Right half of one pole's housing in a 100 A, 690 V fuse switch. Datum: camshaft axis; x right from the pole's middle, y back, z up. Top and bottom are alike unless noted.

- Left half: at x = 0, cut to suit yours. Next pole: at x = 16, with 3.15 holes at y -5, z ±26.5.
- Cam sleeve: 11.3 on the axis.
- M4 tie rods: (-11, ±41.5), (22.5, 0); insulate them.
- Terminal strap: 11.6 × 2.5, y -2.5 to 0, but 1.5 to 4 in the clamp; lugs 18 wide at z 35.2 to 38.6. Fuse jaw beside it: 15 × 2, tail y -2 to 0, z 11 to 21.3; foot y -12.5 to -10.5, z 11 to 28.5; above it the legs that grip the fuse, with their spring: y -37.5 to -9.6, z 28.5 to 36.7, out to x = 12.9. Contacts push both forward: 43 N, 90 in a fault.
- Arc plates: 0.8 thick, out to x = 13.8; fronts at y 3.2, 5.4 and 7.6 for z 33.6 to 42.2, at y 2.1 and 4.3 for z 10.8 to 19.4.
- Carrier: slides along y on 2.4 tongues at z ±26.5, out to x = 13.8.
- Cable clamp: 15 × 9.6 at z ±51, y -10.5 to 15.1 with its travel; M6 screw, turned from the front.
- Shroud hooks: 1.8 thick, half sunk into each pole at x = 16, y -23 to -13, z ±47 to ±57.
- Cover: 3.25 hinge holes at y -63.3, z 44.3 only.
- Interlock bar: y -57 to -51, z -45.3 to -41.5.
- Cover latch, at the bottom only: 8 wide, z -46.7 to -45.4; barb y -55.1 to -51, down to z -48.
- Blocker behind the latch: 8 × 3, head 10 wide, y -50.3 to -40.8, middle at z -45.25; a spring in the left half drives it 4 forward into the bar when the cover is open.
- Foot screws: 3.5, from behind, x 12.5, z ±43.3.

Vent the fuse bay. V-0. 40,000 a year.

Splitting the pole at its middle lets ribs inside each half hold the current parts without screws. I mould the half in PA6-GF30 V0 with 2 mm walls, 1.4 beside the cable clamps, and 0.6° draft. The tool opens along x. Slides from above and below form the terminal towers and air slots, and one from behind forms the foot holes.

Ribs enclose the strap's lugs and back the strap, so the contact force goes into the walls. The carrier's grooves are 2.6 mm wide, and slots beside them take the arc plates.

The seam is the weak place for insulation. Round the two front tie rods, sleeves of 6.7 mm reach 10 mm across it into the left half, since the live clamps are near. A tongue laps the seam by 3 mm between strap and jaw. Two round pegs of 2.3 mm press into the left half and keep the bay shut. Outside, two 3 mm pegs locate the next pole.

The part in build123d (millimetres):

```python
"""Pole shell right."""

from functools import cache
from build123d import *

X, Y, Z = Vector(1, 0, 0), Vector(0, 1, 0), Vector(0, 0, 1)
ADD, CUT = Mode.ADD, Mode.SUBTRACT
DRAFT = 0.6
PITCH = 32
WALL = 2
HALF = PITCH / 2
INNER = HALF - WALL
FACE = -72
RIM = -60
BACK = 27.5
BAY_TOP, BAY_END, BODY_TOP, ROOF = 49, -19.5, 46.5, 44.4
POLE = [(RIM, BAY_TOP), (BAY_END, BAY_TOP), (BAY_END, BODY_TOP), (BACK, BODY_TOP)]
TOWER_HALF, TOWER_TOP = 9, 58.5
TOWER = [(-12, 57.5), (-1, TOWER_TOP), (14, TOWER_TOP), (22, 55.5)]
FIN = [(-26, 45), (-25, 50.5), (-22.5, 53), (-11.5, 53), (-5, 45)]
HOOK = [(-23, 47), (-23, 49.5), (-20.5, 49.5), (-20.5, 54), (-18.5, 56.3), (-14, 57), (-13, 55), (-15.5, 53.6), (-15.5, 49.5), (-13, 49.5), (-13, 47)]
HOOK_T = 1.8
VENT_W = 2
VENTS = [(3.4, -55, -33), (3.4, -29, -22.5), (7.5, -55, -44), (7.5, -40, -22.5), (11.6, -55, -44), (11.6, -40, -22.5)]  # x, from y, to y
LOW_VENTS = [(7.5, -48.5, -22.5), (11.6, -48.5, -22.5)]
GAS_VENTS = [(10.5, 16), (18, 23.5)]  # behind the arc plates, on the left only, a whole pitch from the next phase's
CABLE_MOUTH = (12.8, 0.5, 14.2)  # wide, from y, to y
TIES = [(-11, 41.5), (-11, -41.5), (22.5, 0)]
TIE_BORE = 4.4
TIE_BOSS = 7.6
SLEEVE_L = 10
STACK_PEGS, STACK_PEG_D, STACK_HOLE_D = [(-5, 26.5), (-5, -26.5)], 3, 3.15
BAY_PEGS, BAY_PEG_D = [(-42, 44.3), (-29.2, -45)], 2.2
LAP, LAP_L = [(-7.55, 27), (-6.45, 27), (-6.45, 38), (-5.6, 40), (-6.7, 40), (-7.55, 38.2)], 3
BAR_T = 2.5
BAR_W = 11.6
LUG_W = 18
LUG_Z = (35.2, 38.6)
TIP_T = 1.8
BRIDGE_Z = 26.5
GAP = 4.6
BRIDGE_Y = 2 * TIP_T + GAP
IRON_T = 2.5
YOKE_Y = BRIDGE_Y + BAR_T + IRON_T
JAW_T = 2
TAIL_W = 15
JAW_Y = -10.5
JAW_Z = 28.5
RISER_Z = 12
TAIL_END = 21.3
FLOOR = -14.4
ARC_T = 0.8
ARC_FROM = 7.1
ARC_TO = 15.7
ARC_PLATES = [(3.2, 1), (5.4, 1), (7.6, 1), (2.1, -1), (4.3, -1)]  # y, and the outer or inner break
CAGE_T = 1.5
CAGE_W = 15
CAGE_H = 9.6
TUNNEL = 9.6
TERMINAL_Y = 1.5
TERMINAL_Z = 51
TERMINAL_L = 12
CAGE_BACK = TERMINAL_Y + BAR_T + TUNNEL + CAGE_T
CONTACT_SPRING = dict(wire=1.2, outer=9, active_coils=3.5, free_length=12, fitted_length=10)
CAM_D = 11.6
DOWEL_Y = 15.25
CHEEK_OUT = 11.6
TONGUE_W = 2.4
WAIST = (DOWEL_Y - 2.75, DOWEL_Y + 3.6)
SEAT_Y = YOKE_Y + CONTACT_SPRING["fitted_length"]
RIB_X, OPENER_Z, OPENER_Y = CHEEK_OUT + 0.2, 8.6, 6.5
OPENING_SPRING = dict(wire=0.4, outer=3.4, active_coils=18, free_length=22, fitted_length=round(SEAT_Y - OPENER_Y, 2))
OPENER_X = INNER - 0.1 - OPENING_SPRING["outer"] / 2
POLE_RIBS = {  # how near the seam they end: from y, to y, from z, to z
    0: [(FLOOR, JAW_Y - JAW_T - 0.05, 0, JAW_Z - 1),  # floor of the bay, the stop for the fuse
        (-9.4, -7.6, TAIL_END - 1.8, 39),  # behind the jaw
        (-BAR_T - 1.85, -BAR_T - 0.05, 32.7, ROOF + 1)],  # backs the terminal strap
    LUG_W / 2 - 1.8: [(-3, 1.7, LUG_Z[0] - 1.7, LUG_Z[0] - 0.05), (-3, 1.7, LUG_Z[1] + 0.05, LUG_Z[1] + 1.7), (0.05, 1.7, LUG_Z[0] - 1, LUG_Z[1] + 1)],  # round its lugs
    TAIL_W / 2 + 0.15: [(-13.2, -9.8, 16.4, 18), (-13.2, -9, JAW_Z - 3.4, JAW_Z - 1.8), (-7, -5.4, RISER_Z - 1.8, RISER_Z + 1.8)],  # ledges for the jaw
    OPENER_X - 1.6: [(OPENER_Y - 1.3, OPENER_Y, OPENER_Z - 1.4, OPENER_Z + 1.4)],  # matches the left half's seat for the opening spring; empty here
    RIB_X: [*[(-3, BACK - 1, BRIDGE_Z + s * (TONGUE_W / 2 + 0.1), BRIDGE_Z + s * (TONGUE_W / 2 + 2.1)) for s in (1, -1)],  # carrier groove
            *[(3, BACK - 1, OPENER_Z + s * 1.8, OPENER_Z + s * 3.3) for s in (1, -1)],  # channel for the carrier's lugs; the opening spring lies in the left half's
            (1.5, 9.8, BRIDGE_Z + ARC_FROM - 1.6, ROOF + 1), (0.6, OPENER_Y - 0.1, 6, BRIDGE_Z - ARC_FROM + 1.6)],  # combs for the arc plates
}
LOCK_BAR = (-57, -51, -45.3, -41.5)
NOTCH_Z = -43.5
SCREW_L = 9.5
PILOT_D = 2.9
HINGE, HINGE_D, EAR_R, LOW_EAR = (-63.3, 44.3), 3, 5.3, (-38.5, -29)
LATCH_W = 8
CATCH_Y = -55.1
NOSE_Y = LOCK_BAR[1] + 1
BLOCKER_L = 9.5
BLOCKER_HEAD = 2
BLOCKER_Y = NOSE_Y - 0.28
BLOCKER_TRAVEL = 4
BLOCKER_ROOM = 0.5
BLOCKER_SPRING = dict(wire=0.4, outer=3, active_coils=16, free_length=14.5, fitted_length=9)
FOOT_T = 1.5
FOOT_W = 9.5
FOOT_Z = 43.3
FOOT_IN = 5.5
FOOT_KEY = (FOOT_Z - FOOT_W / 2 - 2.5, FOOT_Z - FOOT_W / 2 - 0.1)


def side(x):
    """A sketch plane whose axes are y and z."""
    return Plane.YZ.offset(x)


def front(y):
    """A sketch plane whose axes are x and z."""
    return Plane.XZ.offset(-y)


def pull(way, mode=ADD, draft=DRAFT):
    """Extrudes the last sketch by a vector, its walls drawn in by the draft."""
    bodies = []
    for body in extrude(amount=way.length, dir=way.normalized(), mode=Mode.PRIVATE).solids():
        root, *walls, _ = body.faces().sort_by(Axis((0, 0, 0), way))
        bodies.append(body.draft(walls, Plane(root.center(), z_dir=way), draft) if draft else body)
    add(bodies, mode=mode)


def rect(u0, u1, v0, v1, r=0, mode=ADD):
    with Locations(((u0 + u1) / 2, (v0 + v1) / 2)):
        RectangleRounded(abs(u1 - u0), abs(v1 - v0), r, mode=mode) if r else Rectangle(abs(u1 - u0), abs(v1 - v0), mode=mode)


def discs(d, *places, mode=ADD):
    with Locations(*places or [(0, 0)]):
        Circle(d / 2, mode=mode)


def outline(points, r=0, mode=ADD):
    with BuildSketch() as shape:
        area = sum(a[0] * b[1] - a[1] * b[0] for a, b in zip(points, points[1:] + points[:1]))
        Polygon(*(points if area > 0 else points[::-1]), align=None)
        if r:
            fillet(shape.vertices(), r)
    add(shape.sketch, mode=mode)


def and_below(points=None):
    """Completes an upper half: the points if given, else the sketch."""
    return points + [(u, -v) for u, v in points[::-1]] if points else mirror(about=Plane.XZ)


@cache
def tower():
    with BuildPart() as block:
        with BuildSketch(Plane.XY.offset(ROOF)):
            rect(-TOWER_HALF - 0.15, TOWER_HALF + 0.15, TOWER[0][0] - 0.15, TOWER[-1][0] + 0.15)
        pull(Z * 15)
        with BuildSketch(side(-HALF)):
            outline([(-13, ROOF), (-13, TOWER[0][1]), *TOWER[1:3], (23, TOWER[3][1]), (23, ROOF)])
        pull(X * PITCH, Mode.INTERSECT, 0)
        fillet(block.edges().filter_by_position(Axis.Z, ROOF + 1, 60), 0.8)
    return block.part


@cache
def pole_body(s):
    """The outside of a pole shell; s is 1 for the right one, -1 for the left."""
    with BuildPart() as body:
        with BuildSketch(side(s * HALF)):  # fin beside the tower
            outline(FIN)
        pull(X * s * -2.5, draft=0)
        with BuildSketch(Plane.XY.offset(TOWER_TOP)):
            rect(0, s * (INNER - 0.1), RIM, BACK)
        pull(Z * -15, CUT)
        add(tower())
        mirror(about=Plane.XY)
        split(bisect_by=Plane.YZ, keep=Keep.TOP if s > 0 else Keep.BOTTOM)
        for way, draft in ((-INNER, DRAFT), (WALL, 0)):
            with BuildSketch(side(s * INNER)):
                outline(and_below(POLE))
            pull(X * s * way, draft=draft)
        with BuildSketch(side(s * INNER)):  # ears that hold the cover
            rect(HINGE[0] - EAR_R, RIM + 6, HINGE[1] - EAR_R, BAY_TOP, 4.6)
            rect(FACE + 1.5, RIM + 4, *LOW_EAR, 2)
        pull(X * s * WALL, draft=0)
    return body.part


@cache
def pole_openings(s):
    """Air slots of the bay, gas vents of the arc chambers, cable mouths."""
    with BuildPart() as openings:
        for end in (1, -1):
            with BuildSketch(Plane.XY.offset(end * (BAY_TOP + 0.5))):
                for x, y0, y1 in VENTS if end > 0 else LOW_VENTS:
                    rect(s * x - VENT_W / 2, s * x + VENT_W / 2, y0, y1, 0.6)
            pull(Z * (-3 if end > 0 else 7.6))
            if s < 0:
                with BuildSketch(Plane.XY.offset(end * (ROOF - 0.2))):
                    for y0, y1 in GAS_VENTS:
                        rect(1 - INNER, -1 - TOWER_HALF, y0, y1, 0.6)
                pull(Z * end * 3, draft=0)
            with BuildSketch(Plane.XY.offset(end * TOWER_TOP)):
                rect(-CABLE_MOUTH[0] / 2, CABLE_MOUTH[0] / 2, *CABLE_MOUTH[1:], 2)
            pull(Z * -end * 2.6, draft=10)
    return openings.part


def foot_pilots(x):
    with BuildSketch(front(BACK)) as holes:
        discs(PILOT_D, (x, FOOT_Z), (x, -FOOT_Z))
    return extrude(holes.sketch, SCREW_L - FOOT_T + 0.5, mode=Mode.PRIVATE)


def foot_keys():
    """Ledges on the back that keep the feet from turning."""
    rect(BACK - 1, BACK + 1.2, *FOOT_KEY)
    and_below()


s = 1

wall, seam, out = side(s * INNER), side(0), X * s
with BuildPart() as shell:
    add(pole_body(s))
    with BuildSketch(seam):  # bay and switch chamber, open at the front for the cover
        outline([(RIM - 9, BAY_TOP + 1), (RIM + 2, BAY_TOP + 1), (RIM + 2, BAY_TOP - WALL), (BAY_END - WALL, BAY_TOP - WALL), (BAY_END - WALL, ROOF),
                 (BACK - WALL, ROOF), (BACK - WALL, -ROOF), (BAY_END - WALL, -ROOF), (BAY_END - WALL, WALL - BAY_TOP), (RIM - 9, WALL - BAY_TOP)])
    pull(out * INNER, CUT)
    for top, ribs in POLE_RIBS.items():
        with BuildSketch(wall):
            for rib in ribs:
                rect(*rib)
            if top == 0:  # a channel between the tails of the jaws, the pillar that each wraps round, the tie rod sleeves
                rect(JAW_Y + 0.05, 3, 1.05 - RISER_Z, RISER_Z - 1.05, 1.8)
                rect(JAW_Y + 1.85, 4, 2.85 - RISER_Z, RISER_Z - 2.85, 0.6, CUT)
                rect(0.9, 4, -RISER_Z, RISER_Z, mode=CUT)
                rect(JAW_Y + 0.05, -JAW_T - 0.05, RISER_Z + 1.05, TAIL_END - 0.3, 1.8)
                rect(JAW_Y + 1.85, -JAW_T - 1.85, RISER_Z + 2.85, TAIL_END - 2.1, 0.6, CUT)
                discs(9, TIES[0])
                discs(TIE_BOSS, (WAIST[1] + 0.25 + TIE_BOSS / 2, 0))
            and_below()
        pull(out * (top - INNER))
    with BuildSketch(side(s * RIB_X)):  # slots for the arc plates
        for y, way in ARC_PLATES:
            rect(y - 0.1, y + ARC_T + 0.1, BRIDGE_Z + way * (ARC_FROM - 0.1), BRIDGE_Z + way * (ARC_TO + 0.1))
        and_below()
    pull(out * (INNER - RIB_X), CUT, 0)
    with BuildSketch(seam):  # pocket for the cage, and coring behind it
        rect(TERMINAL_Y - TERMINAL_L - 0.2, CAGE_BACK + 0.2, TERMINAL_Z - CAGE_H / 2 - 0.2, TERMINAL_Z + CAGE_H / 2 + 0.2)
        rect(CAGE_BACK + 1.9, 20.2, BODY_TOP + 1.5, 54.3, 0.6)
        and_below()
    pull(out * (CAGE_W / 2 + 0.2), CUT)
    with BuildSketch(seam):  # slots for the straps
        outline([(TERMINAL_Y - 1.4, ROOF - 0.3), (TERMINAL_Y - 0.1, ROOF + 1), (TERMINAL_Y - 0.1, BODY_TOP), (TERMINAL_Y + BAR_T + 0.1, BODY_TOP), (TERMINAL_Y + BAR_T + 0.1, ROOF - 0.3)])
        and_below()
    pull(out * (BAR_W / 2 + 0.15), CUT)
    with BuildSketch(wall):  # a tunnel for the blocker, and a boss for the upper peg
        rect(LOCK_BAR[1] + 0.3, BAY_PEGS[1][0] + 2.7, WALL - BAY_TOP - 0.5, NOTCH_Z + 1.4)
        rect(BAY_PEGS[0][0] - 1, BAY_PEGS[0][0] + 1, BAY_PEGS[0][1], BAY_TOP - 1)
        discs(BAY_PEG_D + 2.8, BAY_PEGS[0])
    pull(out * -INNER)
    heel = BLOCKER_Y + BLOCKER_L
    tunnel = [(LOCK_BAR[1], heel, LATCH_W / 2 + 0.15, 0), (heel - BLOCKER_HEAD - BLOCKER_TRAVEL - 0.05, heel + BLOCKER_ROOM + 0.05, LATCH_W / 2 + 1.15, 0),
              (heel, heel + BLOCKER_SPRING["fitted_length"], BLOCKER_SPRING["outer"] + 0.3, 0.9 * (s > 0))]
    for y0, y1, deep, lip in tunnel:  # the spring lies in the left shell; the right one is only cored there
        with BuildSketch(seam):
            rect(y0, y1, WALL - BAY_TOP + lip, NOTCH_Z - lip)
        pull(out * deep, CUT)
    with BuildSketch(seam):  # a lead-in and a window for the cover's barb; a screwdriver lifts it from below
        outline([(RIM - 1, 0.5 - BAY_TOP), (RIM + 3, 2.5 - BAY_TOP), (RIM - 1, 2.5 - BAY_TOP)])
        rect(CATCH_Y - 0.2, LOCK_BAR[1], -BAY_TOP - 1, -BAY_TOP + WALL + 1)
    pull(out * (LATCH_W / 2 + 0.6), CUT)
    with BuildSketch(seam):  # round pegs crush the flats of square holes, and keep the bay shut
        with Locations(*BAY_PEGS):
            Circle(BAY_PEG_D / 2 + 0.06) if s > 0 else RectangleRounded(BAY_PEG_D, BAY_PEG_D, 0.5)
    pull(X * (-2.7 if s > 0 else -3), ADD if s > 0 else CUT, 0)
    with BuildSketch(front(TOWER[0][0] - 1)):  # key holes, smaller than the terminal screws
        discs(5.6, (0, TERMINAL_Z), (0, -TERMINAL_Z))
    pull(Y * 3, CUT, 15)
    with BuildSketch(wall):  # cam bearing, hinge pin
        discs(CAM_D + 3.6)
        discs(HINGE_D, HINGE)
    pull(out * -2)
    with BuildSketch(side(s * HALF)):
        discs(CAM_D)
        rect(LOCK_BAR[0] - 0.2, LOCK_BAR[1] + 0.2, LOCK_BAR[2] - 0.15, LOCK_BAR[3] + 0.15)
    pull(out * -2 * WALL, CUT, 0)
    with BuildSketch(side(s * HALF)):  # half the seat of a shroud hook
        outline(HOOK)
        offset(amount=0.1, kind=Kind.INTERSECTION)
        rect(HOOK[0][0] + 3, HOOK[-1][0] - 3, HOOK[0][1] - 0.7, HOOK[0][1])  # clears its gate
        and_below()
    pull(out * -(HOOK_T / 2 + 0.05), CUT, 0)
    with BuildSketch(seam):  # the sleeves telescope, which keeps the rods far from the cages
        discs(6.7 if s > 0 else 6.9, *TIES[:2])
    pull(X * -SLEEVE_L if s > 0 else X * -(SLEEVE_L + 0.3), ADD if s > 0 else CUT)
    with BuildSketch(side(s * HALF)):
        discs(STACK_PEG_D if s > 0 else STACK_HOLE_D, *STACK_PEGS)
    pull(X * (WALL - 0.2 if s > 0 else WALL), ADD if s > 0 else CUT, 0)
    if s > 0:  # bosses for the feet
        with BuildSketch(wall):
            rect(BACK - 10.8, BACK - 1, FOOT_Z - 3.4, ROOF + 1, 1)
            and_below()
        pull(out * -5)
        with BuildSketch(wall):
            foot_keys()
        pull(out * -6.5)
        with BuildSketch(wall):
            foot_keys()
        pull(out * WALL, draft=0)
        add(foot_pilots(HALF + WALL - FOOT_IN), mode=CUT)
        for way, draft in ((INNER, -DRAFT), (-LAP_L, DRAFT)):  # a tongue laps the seam between terminal strap and jaw
            with BuildSketch(seam):
                outline(LAP)
                if way > 0:
                    rect(LAP[0][0] - 0.8, LAP[4][0], LAP[0][1], LAP[4][1])
                and_below()
            pull(X * way, draft=draft)
    with BuildSketch(side(s * HALF)):
        discs(TIE_BORE, *TIES)
    pull(out * -(HALF + SLEEVE_L), CUT, -DRAFT)
    add(pole_openings(s), mode=CUT)

result = shell.part
```
